- Job: second reduction in a model servo, turning freely on the 1.4 mm steel shaft of the output. Heights count from its underside; pressure angle 25°.
- Rests on a fixed 4.4 mm boss. The output gear stands on its top, at 4.1 mm, and passes down any push on the horn.
- Driven by an acetal pinion on the −x side, 6.8 mm away: 10 teeth, module 0.3, shift 0.2, tip 3.69 mm, root 2.42 mm, backlash 0.05 mm. Reduction 3.7.
- Drives, on that same axis, a PBT wheel of 26 teeth: module 0.4, shift −0.4, tip 10.96 mm, root 9.22 mm, from 1.55 to 3.85 mm high, backlash 0.04 mm. Reduction 3.25, 22 N on its teeth at the stall.
- Room 11.4 mm across; −10 to 50 °C, greased.
- 100,000 a year.

The 22 N on the upper teeth settles the material. They bear 22/(2.3 x 0.4 x 0.4) = 60 MPa with a form factor of 0.4, too near the yield of plain acetal. Glass-filled nylon has room for it, and it differs from both mating plastics, which helps wear.

The ratios give a wheel of 37 teeth and a pinion of 8. The pinion is shifted out by 0.4 against undercut, which leaves 0.53 mm between its root and the 1.42 mm bore. The wheel is 1.3 mm thick and clears the one above by 0.25 mm.

The pinion's top face carries the output gear, so its teeth run the full 4.1 mm. Three gates, in dimples on a 3 mm radius, stay clear of the boss.

The part in build123d (millimetres):

```python
"""Second gear."""

from collections import namedtuple
from math import acos, cos, degrees, pi, radians, sin, tan
from build123d import *

FINE_LEAD_IN = 0.15
RUN_PLAY = 0.02  # of a plastic bore on its ground steel shaft
Teeth = namedtuple("Teeth", "count shift tip_d root_d")
Stage = namedtuple("Stage", "module face backlash pinion wheel")
STAGES = [
    Stage(0.3, 0.8, 0.05, Teeth(7, 0.55, 2.9, 1.68), Teeth(37, -1.17, 11.02, 9.76)),
    Stage(0.3, 1.3, 0.05, Teeth(10, 0.2, 3.69, 2.42), Teeth(37, -0.96, 11.06, 9.76)),
    Stage(0.4, 2.3, 0.04, Teeth(8, 0.4, 4.2, 2.48), Teeth(26, -0.4, 10.96, 9.22)),
    Stage(0.5, 4.8, 0.03, Teeth(7, 0.22, 4.65, 2.58), Teeth(20, -0.12, 10.84, 8.72)),
]
PRESSURE_ANGLE = 25
GEAR_GAP = 0.25
FIRST_Z = 19.4
WHEEL_Z = [FIRST_Z + sum(stage.face + GEAR_GAP for stage in STAGES[:k]) for k in range(4)]  # the undersides of the four wheels
GATES, GATE_RINGS = 3, [1.7, 3, 3, 3.6]  # the pin gates in each wheel's underside, and the radii that they stand on
DIMPLE_D, DIMPLE_FLOOR_D, DIMPLE_H = 1, 0.8, 0.25  # each gate's mark lies sunk in a dimple
POT_SHAFT_D = 1.4
UP = (Align.CENTER, Align.CENTER, Align.MIN)


def polar(radius, angle):
    return radius * cos(radians(angle)), radius * sin(radians(angle))


def gear_outline(stage, teeth, turn):
    """Involute teeth with fully round roots; the first tooth points along turn."""
    alpha, pitch_r, step = radians(PRESSURE_ANGLE), stage.module * teeth.count / 2, 360 / teeth.count
    base_r, tip_r, root_r = pitch_r * cos(alpha), teeth.tip_d / 2, teeth.root_d / 2
    thickness = stage.module * (pi / 2 + 2 * teeth.shift * tan(alpha)) - stage.backlash / 2
    start_r = max(root_r + 0.42 * stage.module, base_r)

    def half_angle(r):
        pressure = acos(min(base_r / r, 1))
        return degrees(thickness / (2 * pitch_r) + tan(alpha) - alpha - tan(pressure) + pressure)

    flank = [start_r + (tip_r - start_r) * (k / 5) ** 1.5 for k in range(6)]
    with BuildSketch() as outline:
        with BuildLine():
            for k in range(teeth.count):
                middle = turn + k * step
                for side in (-1, 1):
                    Spline(*[polar(r, middle + side * half_angle(r)) for r in flank])
                ThreePointArc(*[polar(tip_r, middle + side * half_angle(tip_r)) for side in (-1, 0, 1)])
                ThreePointArc(polar(start_r, middle + half_angle(start_r)), polar(root_r, middle + step / 2), polar(start_r, middle + step - half_angle(start_r)))
        make_face()
    return outline.sketch


def pinion_outline(k, facing):
    return gear_outline(STAGES[k], STAGES[k].pinion, facing)


def wheel_outline(k, facing):
    """A gap between two teeth faces the pinion."""
    return gear_outline(STAGES[k], STAGES[k].wheel, facing + 180 / STAGES[k].wheel.count)


k = 1
wheel_faces = 180
pinion_faces = 180
shaft_d = POT_SHAFT_D
height = WHEEL_Z[3] - WHEEL_Z[1]

bore_r = (shaft_d + RUN_PLAY) / 2
with BuildPart() as gear:
    extrude(wheel_outline(k, wheel_faces), STAGES[k].face)
    extrude(pinion_outline(k + 1, pinion_faces), height)
    Cylinder(bore_r, height, align=UP, mode=Mode.SUBTRACT)
    Cone(bore_r + FINE_LEAD_IN, bore_r, FINE_LEAD_IN, align=UP, mode=Mode.SUBTRACT)
    with PolarLocations(GATE_RINGS[k], GATES):
        Cone(DIMPLE_D / 2, DIMPLE_FLOOR_D / 2, DIMPLE_H, align=UP, mode=Mode.SUBTRACT)

result = gear.part
```
